On the air side of a vacuum flange, this part holds a BNC jack in line with a sealed signal pin and carries the return current. It stands in a counterbore 12.6 across and 2 deep, whose floor is the datum; the pin's tip is at 11.0. The jack has a 3/8-32 thread 8.7 long, a 12.7 collar on a 0.5 washer, and a solder cup whose mouth is 15.3 below the collar and must swallow 2.5 of the pin. The cup is soldered after the jack is tightened, and must be unsoldered to replace it. Helium has to reach the seal below. A 100 N sideways pull acts 7.5 above the collar's underside. 800 a year, baked at 165 °C.

The pin sets the height: 11.0 - 2.5 + 15.3 - 0.5 = 23.3 from the counterbore's floor to the washer. The part is a tube of 304, turned from bar and tacked to the flange.

Its foot is 12.55 across, so the counterbore centres it with 0.025 a side and helps the tacks against the pull. The outside is 12.7, like the jack's collar. The 8.75 bore is also the thread's core. The thread is 10 deep and takes the 8.2 that the jack reaches past its washer.

One side hole of 3.3 is centred at 8.2. The cup's mouth lies at 8.5, so a thin iron reaches the joint for making it or for changing a jack. The same hole lets in helium. At that section the pull gives 100 × 23.1 = 2,310 N·mm, about 20 MPa before the hole's local rise, so the tacks are the weaker link. There are four, each 3 long with a leg of 1, which gives a throat of 0.7 × 3 = 2.1 mm². The pull acts 29.3 above the flange's face. If two opposite tacks, 12.55 apart, take all of its moment, each bears 100 × 29.3 / 12.55 = 233 N, or 111 MPa. The flange's 304L allows a fillet about 0.3 × 485 = 145 MPa, so they hold even without the foot's help.

The part in OpenSCAD (millimetres):

```openscad
// Coax housing.

$fn = 96;

HOUSING_D = 12.7;
HOUSING_L = 23.3;
FOOT_D = 12.55;
FOOT_L = 4.8;
SIDE_HOLE_D = 3.3;
SIDE_HOLE_Z = 8.2;
HOUSING_BORE = 8.75;
HOUSING_THREAD = 10;
JACK_THREAD_D = 9.53;
eps = 0.01;

module housing() {
    difference() {
        union() {
            cylinder(d = FOOT_D, h = FOOT_L + eps);
            translate([0, 0, FOOT_L])
                cylinder(d = HOUSING_D, h = HOUSING_L - FOOT_L);
        }
        translate([0, 0, -eps])
            cylinder(d = HOUSING_BORE, h = HOUSING_L + 2 * eps);
        translate([0, 0, HOUSING_L - HOUSING_THREAD])
            cylinder(d = JACK_THREAD_D, h = HOUSING_THREAD + eps);
        translate([0, 0, SIDE_HOLE_Z])  // the jack's solder cup is reached through it
            rotate([0, 90, 0])
                cylinder(d = SIDE_HOLE_D, h = HOUSING_D);
    }
}

housing();
```
